- Thumb piece and hanger on the front of a drill case's lid.
- It turns on the curled lower end of a sheet tongue: bore 2.7 mm, outer radius 1.95, 15 mm long, both ends open. The first 71° of the curl, next to the tongue, is 18 mm wide.
- From the curl's axis, the tongue's outer face is 1.35 mm inward. It runs upward, 36 mm wide from 1.8 to 12 mm above the axis.
- With the lid open, or when a thumb lifts it, the piece lies up against the tongue, leaning out 19°. With the lid shut it drops when let go: it may swing out and down 150°, then must stop against the edge of the curl's wide part.
- A thumb pulls it with 20 N or a little more.
- Hangs on a peg of up to 8 mm with a 14 N case below.
- Oily hands; 50,000 a year; two-part moulds only.

Acetal suits a part that snaps on, turns on bare pins and meets oil. The mould parts through the pins' axis, so the round pins need no slides.

Two 2.4 mm stub pins enter the curl's ends by 1.2 mm each, with chamfered tips for snapping in. In a 25 N pull each takes 12.5 N, centred 2.4 mm from its root: 30 N·mm on a 2.4 mm pin is about 22 MPa, which acetal carries.

Beside each pin a 60° dog meets the step in the curl and ends the swing at 150°. Two nibs, reaching 4.3 mm from the mid-plane, rest on the tongue and set the 19° lean. They also take a thumb's leverage off the pins.

The plate is about 39 x 21 x 3.5 mm, thinned to a 1.6 mm web inside 1.4 mm rims so that it cools evenly. Its slot is 30 x 6.5 mm with a 9 mm notch, which centres the peg.

CAD program (CadQuery, mm):

```python
"""Flap, drawn flat: X is the curl's axis, +Y runs to the free edge, and -Z faces the tongue."""

from math import cos, radians, sin, tan
import cadquery as cq

END_PLAY = 0.3
FLAP_W, FLAP_L, FLAP_T, FLAP_BULGE, FLAP_CORNER, FLAP_EDGE, FLAP_WEB, FLAP_RIM = 37, 19, 3.5, 0.8, 3, 0.6, 1.6, 1.4
PEG_W, PEG_H, PEG_D, PEG_Y = 30, 6.5, 9, 5
STUB_D, STUB_GRIP = 2.4, 1.2  # two stub pins snap into the ends of the tongue's curl
DOG_L, DOG_ANGLE = 1.5, 30  # a dog beside each pin meets a step in the curl, so that the flap always hangs outside the box
FLAP_LEAN = 19
NIB_X, NIB_Y, NIB_L, NIB_W = 10, PEG_Y + (PEG_H + FLAP_RIM) / 2, 4, 1  # it lies on two nibs, which keep a thumb's leverage off the pins
CATCH_W = 18
CATCH_BORE = STUB_D + 0.3
CURL_W = CATCH_W - 2 * DOG_L
NIB_H = (CATCH_BORE / 2 + (NIB_Y - NIB_W / 2) * sin(radians(FLAP_LEAN))) / cos(radians(FLAP_LEAN)) - 0.01


def outline(z):
    middle = (FLAP_T / 2 + FLAP_L) / 2
    return (
        cq.Workplane("XY", origin=(0, 0, z))
        .moveTo(-FLAP_W / 2, 0)
        .lineTo(FLAP_W / 2, 0)
        .lineTo(FLAP_W / 2, FLAP_T / 2)
        .threePointArc((FLAP_W / 2 + FLAP_BULGE, middle), (FLAP_W / 2, FLAP_L))
        .lineTo(-FLAP_W / 2, FLAP_L)
        .threePointArc((-FLAP_W / 2 - FLAP_BULGE, middle), (-FLAP_W / 2, FLAP_T / 2))
        .close()
    )


def slot(rim=0):  # for a shop peg
    peg = cq.Workplane("XY", origin=(0, PEG_Y + PEG_H / 2, -FLAP_T)).circle(PEG_D / 2 + rim).extrude(2 * FLAP_T)
    return (
        cq.Workplane("XY", origin=(0, PEG_Y, -FLAP_T))
        .slot2D(PEG_W + 2 * rim, PEG_H + 2 * rim)
        .extrude(2 * FLAP_T)
        .union(peg)
    )


flap = (
    outline(-FLAP_T / 2)
    .extrude(FLAP_T)
    .edges("|Z and >Y")
    .fillet(FLAP_CORNER)
    .faces("|Z")
    .edges()
    .fillet(FLAP_EDGE)
)

# recess inside the rims
recess = (
    outline(FLAP_WEB / 2)
    .offset2D(-FLAP_RIM)
    .extrude(FLAP_T / 2)
    .edges("|Z and >Y")
    .fillet(FLAP_CORNER - FLAP_RIM)
    .cut(slot(FLAP_RIM))
    .cut(cq.Workplane("XY").box(FLAP_W, 2 * PEG_Y, 2 * FLAP_T))
)
flap = flap.cut(recess).cut(recess.mirror("XY"))

flap = flap.union(cq.Workplane("YZ", origin=(-FLAP_W / 2, 0, 0)).circle(FLAP_T / 2).extrude(FLAP_W))

nib_l = NIB_H - FLAP_WEB / 2
nib_draft = nib_l * tan(radians(3))
nib = (
    cq.Workplane("XY", origin=(NIB_X, NIB_Y, -NIB_H))
    .rect(NIB_L, NIB_W)
    .workplane(offset=nib_l)
    .rect(NIB_L + 2 * nib_draft, NIB_W + 2 * nib_draft)
    .loft()
)
flap = flap.union(nib).union(nib.mirror("YZ"))

flap = flap.cut(slot()).cut(cq.Workplane("XY").box(CATCH_W + 2 * END_PLAY, 2 * PEG_Y, 2 * FLAP_T))

# dog
dog = (
    cq.Workplane("XY")
    .polyline([
        (CURL_W / 2 + END_PLAY, 0),
        (PEG_W / 2, 0),
        (PEG_W / 2, FLAP_T / 2),
        (CURL_W / 2 + END_PLAY, FLAP_T / 2),
    ])
    .close()
    .revolve(2 * DOG_ANGLE, (0, 0, 0), (1, 0, 0))
    .rotate((0, 0, 0), (1, 0, 0), -DOG_ANGLE)
)
stub = (
    cq.Workplane("YZ", origin=(CURL_W / 2 - STUB_GRIP, 0, 0))
    .circle(STUB_D / 2)
    .extrude(DOG_L + STUB_GRIP + END_PLAY)
    .faces("<X")
    .edges()
    .chamfer(END_PLAY)
)
flap = flap.union(dog).union(stub).union(dog.mirror("YZ")).union(stub.mirror("YZ"))

result = flap
```
